Clean-water tank for a floor-scrubbing robot: 75 litres, 1,500 a year. Heights are from the floor, distances from the drive axle.

- Rests on a shelf 595 mm high, from 662 to 62 mm ahead.
- Side plates 470 mm apart. Inside them, the shelf's edges, turned up 30 mm, the strap ends and their screw tips leave 456 mm. Padded front stop 670 mm ahead, rear straps 141 mm behind.
- Pumps under the shelf end 39 mm ahead. Behind them it is free down to the deck, at 352 mm.
- A second tank with 60 litres stands on top, 795 mm high, from 662 to 125 mm ahead.
- Top fittings, 25 mm holes: filler (150 right, 50 behind), vent (36 left, 70 behind), and a 420 mm level sensor above the axle's middle.
- Front fittings, 16 mm holes: dock inlet (150 left, 690 high), and an outlet with dip tube to the pumps (100 left, 500 high).

The space over the shelf holds only about 63 litres inside the walls. A leg down behind the pumps adds over 15, which covers the rounded corners and some air. It also gives the long sensor its depth and the outlet a low point to draw from.

A closed hollow shape of this size suits rotational moulding in HDPE, with a simple tool for this volume. The wall is 7 mm. Edges are rounded 25 mm and more, so that the powder flows and the corners don't thin out.

The tank is 446 mm wide, 12 mm clear of each side plate and 5 mm clear of the screw tips. A moulding of this width can vary by 1%, over 2 mm a side, and it bulges when full. A tank of 454 mm would be 8 mm clear of the plates but only 1 mm clear of the screw tips, and could jam or rub on them. The narrower one still holds 78 litres to the brim. The leg ends 6 mm above the deck, so the shelf carries the weight. The holes are drilled afterwards.

The weak point is the flat roof under the second tank. How far it sags over time must be tested.

The part in build123d (millimetres):

```python
"""Clean tank. 75 litres."""

import math
from functools import cache
from build123d import *

SUB = Mode.SUBTRACT
STRAP_Y = 146
DECK_Z = 352
FILLER = (-150, 835)
FRAME_T = 5
SHELF_Z = 595
TANK_X, TANK_Y, TANK_WALL, TANK_R, TANK_Z = 231, -662, 7, 25, (SHELF_Z, 795, 1078, 1165)
CLEAN_X = TANK_X - 8  # 5 mm clear of the screw tips on each side
CLEAN_Y = (-24, STRAP_Y - FRAME_T)
CLEAN_OUTLET, CLEAN_INLET, CLEAN_FILL, CLEAN_VENT, CLEAN_GAUGE = (100, 500), (150, 690), (FILLER[0], 50), (36, 70), (0, 0)
WAY = {"x": Vector(1, 0, 0), "y": Vector(0, 1, 0), "z": Vector(0, 0, 1)}


def plane(axis, at):
    return {"x": Plane.YZ.offset(at), "y": Plane.XZ.offset(-at), "z": Plane.XY.offset(at)}[axis]


def spot(axis, at, u, v):
    return {"x": (at, u, v), "y": (u, at, v), "z": (u, v, at)}[axis]


def beside(points, by, closed=False):
    """The line that runs at that distance on the left of the points."""
    spots, moved = [Vector(*p[:2]) for p in points], []
    for k, p in enumerate(spots):
        before = p - spots[k - 1] if closed or k else spots[1] - p
        after = spots[(k + 1) % len(spots)] - p if closed or k < len(spots) - 1 else before
        a, b = (WAY["z"].cross(v).normalized() for v in (before, after))
        q = p + (a + b) * (by / (1 + a.dot(b)))
        radius = points[k][2] if len(points[k]) > 2 else 0
        moved.append((q.X, q.Y, radius and max(radius - by * math.copysign(1, a.cross(b).Z), 0.5)))
    return moved


def grown(corners, by):
    area = sum(a[0] * b[1] - a[1] * b[0] for a, b in zip(corners, [*corners[1:], corners[0]]))
    return beside(corners, -by if area > 0 else by, closed=True)


def outline(corners):
    """A sketch of straight sides and rounded corners."""
    spots, edges, ends = [Vector(*c[:2]) for c in corners], [], []
    for k, p in enumerate(spots):
        a, b = (spots[k - 1] - p).normalized(), (spots[(k + 1) % len(spots)] - p).normalized()
        radius, half = corners[k][2] if len(corners[k]) > 2 else 0, math.radians(a.get_angle(b)) / 2
        ends.append((p + a * (radius / math.tan(half)), p + b * (radius / math.tan(half))))
        if radius:
            edges.append(Edge.make_three_point_arc(ends[-1][0], p + (a + b).normalized() * (radius / math.sin(half) - radius), ends[-1][1]))
        else:
            edges.append(None)
    sides = [Edge.make_line(ends[k - 1][1], ends[k][0]) if (ends[k - 1][1] - ends[k][0]).length > 1e-6 else None for k in range(len(spots))]
    return Face(Wire([e for side, arc in zip(sides, edges) for e in (side, arc) if e is not None]))


def sketch(shape):
    return shape if isinstance(shape, Face) else outline(shape)


def cone(axis, centre, diameter, a, b, draft=0):
    base = Plane(spot(axis, a, *centre), z_dir=WAY[axis] * (b - a))
    if not draft:
        return Solid.make_cylinder(diameter / 2, abs(b - a), base)
    return Solid.make_cone(diameter / 2, diameter / 2 + abs(b - a) * math.tan(math.radians(draft)), abs(b - a), base)


def pad(axis, shape, a, b, mode=Mode.ADD):
    """Extrudes a sketch from a to b along the axis."""
    extrude(plane(axis, a) * sketch(shape), amount=abs(b - a), dir=WAY[axis] * math.copysign(1, b - a), mode=mode)


def posts(axis, centres, diameter, a, b, draft=0, mode=Mode.ADD):
    add([cone(axis, c, diameter, a, b, draft) for c in centres], mode=mode)


def holes(axis, centres, diameter, a, b, draft=0):
    posts(axis, centres, diameter, a, b, draft, SUB)


def tank_form(side, half, inset):
    with BuildPart() as form:
        pad("x", grown([(*c, TANK_R + 10) for c in side], -inset), -half + inset, half - inset)
        fillet([e for face in form.faces().filter_by(Plane.YZ) for e in face.edges()], TANK_R - inset)
    return form.part


@cache
def clean_tank_form(inset):
    return tank_form([(TANK_Y, TANK_Z[0]), (CLEAN_Y[0], TANK_Z[0]), (CLEAN_Y[0], DECK_Z + 6), (CLEAN_Y[1], DECK_Z + 6), (CLEAN_Y[1], TANK_Z[1]), (TANK_Y, TANK_Z[1])], CLEAN_X, inset)


with BuildPart() as tank:
    add(clean_tank_form(0))
    add(clean_tank_form(TANK_WALL), mode=SUB)
    holes("z", [CLEAN_FILL, CLEAN_GAUGE, CLEAN_VENT], 25, TANK_Z[1] - 10, TANK_Z[1] + 1)
    holes("y", [CLEAN_OUTLET], 16, CLEAN_Y[0] - 5, CLEAN_Y[0] + 10)
    holes("y", [CLEAN_INLET], 16, TANK_Y - 5, TANK_Y + 10)

result = tank.part
```
